Two wheels of a rover share a swinging beam, and this pin is the beam's pivot. It is welded across the end of a 30 mm aluminium suspension tube with a 24 mm bore, whose centre line is the datum. The beam starts 38 mm outboard of it and is 64 mm wide, with a 30 × 42 × 7 bearing flush in each face. A 12 mm wide collar with a 30 mm bore follows. An 8 mm stop finger, bored 35.2 mm, is welded on from 26 to 34 mm.

Three 6 mm cables with 14 × 8 mm plugs come from the tube and must pass into the beam's two arms, 129° apart, at 70 mm, while the beam swings ±42°. The wheels push 250 N up, as far as 132 mm outboard of the datum, and 200 N sideways, 309 mm below the pin and 165 mm ahead of it. Landing on the stop twists the pin with up to 80 N m. Two a year.

Since the cables must cross the pivot, the pin is a tube. I turn it from 6061, which welds to the suspension tube, and bore it 22 mm right through.

The inboard 60 mm is 35 mm across, which suits the finger's ring and ends in a shoulder for the first bearing. From there it is 30 mm for the bearings, eased by 0.06 mm at the collar. Overall length is 137 mm.

A plug measures 16.1 mm corner to corner. It enters by a 21 mm port facing the suspension tube and leaves by one of three 17 mm windows at 120°, so an opening lies near each arm as the beam swings.

The windows make the smallest section. About 45 N m remains there, midway between the bearings, and the three strips of wall left have a section modulus near 620 mm³: some 73 MPa. They are well away from the welds, so the metal keeps its temper and yields near 275 MPa. The shoulder has less in hand. It lies within 12 mm of the finger's weld, where 6061 softens to a yield of about 105 MPa, and 92 N m on 1880 mm³ gives 49 MPa there: a factor of about 2.

The model, in CadQuery:

```python
"""Bogie pin, along z from its inboard end. The suspension tube's centre line meets it at z = 22, from +x.
CORNER_X (the beam's middle), TUBE_X and PIN_X are measured from the rover's middle."""

import cadquery as cq

CORNER_X = 385
TUBE_X = 315
PIVOT_BEARING = (30, 34.2, 37.8, 42, 7)  # 6806
PIVOT_BORE = 22
PIN_D, PIN_X, PIN_L, PIN_PORT, PIN_WINDOW = 35, 293, 137, 21, 17
ARM_W = 64

PIN_WINDOWS = (60, 180, 300)


def stepped(steps, start=0, edge=0.5):
    """Profile (radius, z) through steps of (diameter, z at which it ends), with a lead-in at each end; a bore takes a negative edge."""
    points, z = [], start
    for diameter, end in steps:
        ramp = 1 if points and abs(points[-1][0] - diameter / 2) < 0.5 else 0  # a slight step is a taper
        points += [(diameter / 2, z + ramp), (diameter / 2, end)]
        z = end
    (first, _), (last, _) = points[0], points[-1]
    return [(first - edge, start), (first, start + abs(edge)), *points[1:-1], (last, z - abs(edge)), (last - edge, z)]


PIN_SHOULDER = CORNER_X - ARM_W / 2 - PIN_X
PIN_PROFILE = (stepped([(PIN_D, PIN_SHOULDER), (PIVOT_BEARING[0], PIN_SHOULDER + ARM_W), (PIVOT_BEARING[0] - 0.06, PIN_L)]), stepped([(PIVOT_BORE, PIN_L)], 0, -0.5))

outside, bore = PIN_PROFILE
pin = (
    cq.Workplane("XZ")
    .polyline([*outside, *bore[::-1]])
    .close()
    .revolve(360, (0, 0), (0, 1))
    .rotate((0, 0, 0), (0, 0, 1), 120)
)

port = cq.Workplane("YZ", origin=(0, 0, TUBE_X - PIN_X)).circle(PIN_PORT / 2).extrude(PIN_D)
pin = pin.cut(port)  # cables come in from the tube

window = cq.Workplane("YZ", origin=(0, 0, CORNER_X - PIN_X)).circle(PIN_WINDOW / 2).extrude(PIN_D)
for angle in PIN_WINDOWS:
    pin = pin.cut(window.rotate((0, 0, 0), (0, 0, 1), angle))  # and leave into both arms

result = pin
```
